A granulator's outlet is shut by a plug on a 14 mm rod. The rod comes out through a flat cap, and your piece sits on its end. It has two jobs: stop the rod's inward travel against the cap, and support the handle where that enters the rod.

Datum: the cap's outer face and the rod's axis. The rod ends 16 mm out. The handle's stem is 8 mm round; its axis crosses the rod's axis 6 mm out and leans 20° away from the cap. The stem passes through your piece on one side only and screws into the rod. A slot for the rod's cross pin, 6.5 mm wide and 30.5 mm long, runs across the middle of the cap's face.

The operator pushes and pulls with about 40 N and turns the rod by a quarter. Food-grade surroundings, washed often. 30 pieces per year.

The stop needs a flat ring round the rod, and the handle needs a wall to pass through. A round cap over the rod's end gives both.

It is turned from 316L bar, 28 mm across. That leaves a stop ring 7 mm wide, which bears on the cap on both sides of its slot. The bore is 14.1 mm and 16 mm deep, so the rod's end meets its floor just as the hub's face meets the cap. Another 5 mm closes the end, so no bare rod end collects product. The outer edge has a 3 mm radius for the hand.

The stem's hole is 8.1 mm, drilled through one side at the 20° lean. Once the handle is screwed into the rod, its stem also pins the hub, so no further screw or thread is needed. The bore is made in the lathe and the slanted hole on an angle plate; the part is then polished.

CAD program (OpenSCAD, mm):

```openscad
// Plug hub. Stops the plug on the cap's face, away from the product.
// z runs outward along the rod's axis; the cap's outer face lies at z = CAP_END, not at 0.

$fn = 96;

CAP_END = 278;
ROD_D = 14;
ROD_END = CAP_END + 16;
HANDLE_AT = CAP_END + 6;
HANDLE_LEAN = 20;
HANDLE_D = 8;

HUB_R = 14;
HUB_END = ROD_END + 5;
HUB_ROUND = 3;

module drill(d, depth) {
    cylinder(d = d, h = depth);
}

// Half section of (radius, z), with the outer top corner rounded.
module hub() {
    rotate_extrude()
        polygon(concat(
            [[0, CAP_END], [HUB_R, CAP_END]],
            [for (i = [0 : 24])
                let (a = i * 90 / 24)
                [HUB_R - HUB_ROUND + HUB_ROUND * cos(a),
                 HUB_END - HUB_ROUND + HUB_ROUND * sin(a)]],
            [[0, HUB_END]]
        ));
}

difference() {
    hub();
    drill(ROD_D + 0.1, ROD_END);
    translate([0, 0, HANDLE_AT])
        rotate([0, HANDLE_LEAN - 90, 0])
            drill(HANDLE_D + 0.1, 20);
}
```
